One of two springs that share the work of returning the wide pull of a liftgate handle. Datum: the rod's axis, at the plane where the hook leaves the coil; x to the right, y down the door, z into it.

- Sits on a 5 mm rod. The door skin passes 7.1 mm from the axis.
- Moving end: a hole in an arm, 32.5 mm from the axis at 54° from y towards z. The arm lies from x -2 to -12; nothing may stick out beyond it.
- Fixed end: rests on a rounded plastic shoulder, radius 6, centred at y 31, z 2.3, in a gap at x 30.3.
- Torque: at least 400 N·mm with the pull shut, at most 700 after 35° more.
- 25,000 cycles in damp air. 40,000 a year.

The torque may rise by less than double over the swing, so I want a soft spring wound far. Wire of 1.7 mm on a 9.4 mm mean diameter, with 10.4 turns as fitted, gives about 255 N·mm per radian once the legs' flex is counted. Wound 105° at rest it holds about 470 N·mm, and after 35° more about 625.

Fitted, the coil is 11.1 mm outside, which leaves 1.5 mm to the skin when it runs true on the rod. A pitch of 2.9 mm then spreads the turns so that the fixed leg comes out exactly at its gap, 30.3 mm along. That leg is straight and 33 mm long, to reach over the shoulder. The other is bent into a hook that ends inside the arm.

The program draws the free shape, to which the spring is coiled. Coiled to its fitted shape it would hold no torque with the pull shut, where 400 N·mm is needed. So the hook stands 105° further back than its hole, at 159° from y towards z, and the coil has about 10.2 turns. They are 9.7 mm in mean diameter at a pitch of 2.98 mm, since winding the spring 105° to fit it draws the coil in to 9.4 mm.

It is coiled on a wire former from spring steel, stress relieved, zinc plated and baked. The inside of the coil sees up to about 1,600 MPa by estimate, so the life needs a test.

CAD program (FreeCAD, mm):

```python
"""Left spring in its free shape. It is wound 105° when fitted with the pull shut."""

import FreeCAD as App
import Part
from FreeCAD import Vector
from math import asin, atan2, cos, degrees, hypot, radians, sin, sqrt

PIVOT_Y, PIVOT_Z = PIVOT = -68, 12.5
BOWL_FRONT, FRONT_LEAN = -43.8, 3
CREST_Y, CREST_Z, ROOF_R, SHOULDER_R = 28, 30, 240, 6
WIRE, COIL_R, PITCH, TURNS, HOOK_LENGTH = 1.7, 4.84, 2.98, 10, 5  # winding draws the coil in to a radius of 4.7
BEND_R, FIXED_LEG = 3.4, 33
HOOK_REACH = 32.5
HOOK_ANGLE = 54 + 105  # the arm's hole with the pull shut, and the preload


def polar(reach, angle, start=(0, 0)):
    return start[0] + reach * cos(radians(angle)), start[1] + reach * sin(radians(angle))


def tangent(point, above):
    """The direction, in y and z, of the line through point that passes so far above the rod's axis."""
    dy, dz = point[0] - PIVOT_Y, point[1] - PIVOT_Z
    return degrees(atan2(dz, dy) - asin(above / hypot(dy, dz)))


def shoulder_centre():
    """The centre of the round between the bowl's leaning front and its roof."""
    roof = CREST_Y, CREST_Z - ROOF_R
    lean = radians(FRONT_LEAN)
    across = SHOULDER_R - (roof[0] - BOWL_FRONT) * cos(lean) + roof[1] * sin(lean)
    up = sqrt((ROOF_R - SHOULDER_R) ** 2 - across**2)
    return polar(up, 90 - FRONT_LEAN, polar(across, -FRONT_LEAN, roof))


HOOK = polar(HOOK_REACH, HOOK_ANGLE, PIVOT)
SHOULDER = shoulder_centre()

# The directions of both legs, and the turns between them.
# Once fitted, the hooked leg leaves the top of the coil; the fixed leg leaves the bottom and lies on the bowl's shoulder.
hooked = tangent(HOOK, COIL_R)
fixed = tangent(SHOULDER, -(COIL_R + SHOULDER_R + WIRE / 2))
turns = TURNS + (180 + fixed - hooked) / 360

# The corners of the wire: from the hook's tip to the coil, and from the coil to the fixed leg's tip.
elbow = Vector(0, *polar(HOOK_REACH, HOOK_ANGLE))
tip = elbow - Vector(BEND_R + HOOK_LENGTH, 0, 0)
top = Vector(0, *polar(COIL_R, hooked + 90))
out = Vector(PITCH * turns, *polar(COIL_R, fixed - 90))
end = out + Vector(0, *polar(FIXED_LEG, fixed))

bend_start = elbow - Vector(BEND_R, 0, 0)
bend_end = elbow - Vector(0, *polar(BEND_R, hooked))
bend_centre = bend_start + bend_end - elbow
bend_middle = elbow + (bend_centre - elbow) * (1 - sqrt(0.5))
coil = Part.makeHelix(PITCH, PITCH * turns, COIL_R)
coil.Placement = App.Placement(Vector(0, 0, 0), App.Rotation(top, Vector(0, 0, 0), Vector(1, 0, 0), "ZXY"))
path = Part.Wire(
    [
        Part.LineSegment(tip, bend_start).toShape(),
        Part.Arc(bend_start, bend_middle, bend_end).toShape(),
        Part.LineSegment(bend_end, top).toShape(),
        *coil.Edges,
        Part.LineSegment(out, end).toShape(),
    ]
)

profile = Part.Wire([Part.makeCircle(WIRE / 2, tip, Vector(1, 0, 0))])
result = path.makePipeShell([profile], True, False)
Part.show(result)
```
